This part joins the two end shields of a servo motor and holds its stator. Datum: rear end face and motor axis; z forward, y up.
- Stator: steel pack, 176.3 mm outside, z 46 to 116, dropped in from the rear. A groove 4.2 mm wide runs along its bottom, floor at radius 86.3.
- Rear shield: joint at z 0, spigot 177.92 x 8 mm.
- Front shield: joint at z 134, spigot 174.06 x 8 mm.
- Each shield has a hole for a 4 mm dowel at (91, 45).
- Four M8 screws run from shield to shield at (±86, ±54), 14 kN each when warm.
- M12 flange bolts with 24 mm washers at (±76, ±76) are reached from behind.

Stay within a 192 mm square. The stator passes 80 N m to the front shield, at up to 120 °C, and loses its heat through this part to still air. 20,000 a year.

The section is the same from end to end, so I extrude it in 6063-T6, which also conducts heat well. The profile brings the screw holes, 10 mm wide, and four corner channels for the flange bolts. Their floor at radius 94 leaves 13.5 mm to a bolt's centre.

The bore steps down from the rear: 178, 176 and 174 mm. The stator passes the rear seat freely and stops on a 1 mm shoulder at z 116. The wall round the stator is 8 mm at the flats. Between the rear seat and the channels it is 5 mm, and 3 mm are left beside the screw holes.

The stator is shrunk in with 0.3 mm. At 120 °C aluminium has outgrown steel by 0.2 mm, and 0.1 mm still grips. I calculate that this opens the front seat by 0.07 mm and closes the rear one as much, so both spigots end as transition fits; gauge the first ones.

A 4 mm pin at z 50 runs in the stator's groove. All three seats are bored in one chucking.

The model, in CadQuery:

```python
"""Housing."""

import math
import cadquery as cq

SIDE = 192
AXIS_HEIGHT = SIDE / 2
FRONT_SEAM = -20
HOUSING_L = 134
REAR_SEAM = FRONT_SEAM - HOUSING_L
FLAT = 124
CHANNEL_FLOOR_R = 94
EDGE_R = 3
CREASE_R = 4
EAR_R = 20
LOBE_FAR, LOBE_NEAR = 86, 54
TIE_PLACES = [(a * LOBE_FAR, b * LOBE_NEAR) for a, b in ((1, 1), (-1, 1), (-1, -1), (1, -1))]
COVER_PLACES = [(a * LOBE_NEAR, b * LOBE_FAR) for a, b in ((1, 1), (-1, 1), (-1, -1), (1, -1))]
EXTRUDED_HOLE = 10
LEAD_IN = 0.8
FRONT_BORE, STATOR_D, REAR_BORE = 174, 176, 178
INNER_SPIGOT_L = 8
SPIGOT_LEAD_L = 1.5
DOWEL_AT = (91, 45)
DOWEL_SEAT = (3.98, 8)
SHEET, SHEETS = 0.5, 140
STACK_L = SHEET * SHEETS
STACK_FRONT = -38
STACK_REAR = STACK_FRONT - STACK_L
GUIDE_PIN_AT = STACK_REAR + 4


def lean(depth, angle):
    """How far a face with that draft moves over that depth."""
    return depth * math.tan(math.radians(angle))


def turned(points):
    """A round piece about Z from its half section (r, z)."""
    return cq.Workplane("XZ").polyline(points).close().revolve(360, (0, 0, 0), (0, 1, 0))


def plain_hole(size):
    """A blind hole of that diameter and depth, down from z = 0, with the drill's point."""
    r, depth = size[0] / 2, size[1]
    return turned([(0, 0), (0, -depth - lean(r, 31)), (r, -depth), (r, 0)])


def from_axis(edge):
    return math.hypot(edge.Center().x, edge.Center().y)


def housing_body():
    body = (
        cq.Workplane("XY")
        .rect(SIDE, FLAT)
        .extrude(HOUSING_L)
        .union(cq.Workplane("XY").rect(FLAT, SIDE).extrude(HOUSING_L))
        .union(cq.Workplane("XY").circle(CHANNEL_FLOOR_R).extrude(HOUSING_L))
    )
    body = body.edges("|Z").filter(lambda e: from_axis(e) < CHANNEL_FLOOR_R + 1).fillet(CREASE_R)
    return body.edges("|Z").filter(lambda e: from_axis(e) > AXIS_HEIGHT + EAR_R / 2).fillet(EDGE_R)


def housing_bore():
    """(r, z) from the rear face: the rear spigot's seat, the stator's seat with its shoulder, the front spigot's seat."""
    rear, stator, front, shoulder = REAR_BORE / 2, STATOR_D / 2, FRONT_BORE / 2, STACK_FRONT - REAR_SEAM
    return [(rear + LEAD_IN, 0), (rear, SPIGOT_LEAD_L), (rear, INNER_SPIGOT_L + 1), (stator, INNER_SPIGOT_L + 3), (stator, shoulder), (front, shoulder),
            (front, HOUSING_L - SPIGOT_LEAD_L), (front + LEAD_IN, HOUSING_L)]


tie_holes = cq.Workplane("XY").pushPoints(TIE_PLACES + COVER_PLACES).circle(EXTRUDED_HOLE / 2).extrude(HOUSING_L)
guide_pin_hole = (
    cq.Workplane("XZ")
    .center(0, GUIDE_PIN_AT - REAR_SEAM)
    .circle(DOWEL_SEAT[0] / 2)
    .extrude(AXIS_HEIGHT)
)
dowel_hole = plain_hole(DOWEL_SEAT)

housing = (
    housing_body()
    .cut(tie_holes)
    .cut(turned([(0, 0), *housing_bore(), (0, HOUSING_L)]))
    .cut(guide_pin_hole)
    .cut(dowel_hole.rotate((0, 0, 0), (1, 0, 0), 180).translate((*DOWEL_AT, 0)))
    .cut(dowel_hole.translate((*DOWEL_AT, HOUSING_L)))
)

result = housing
```
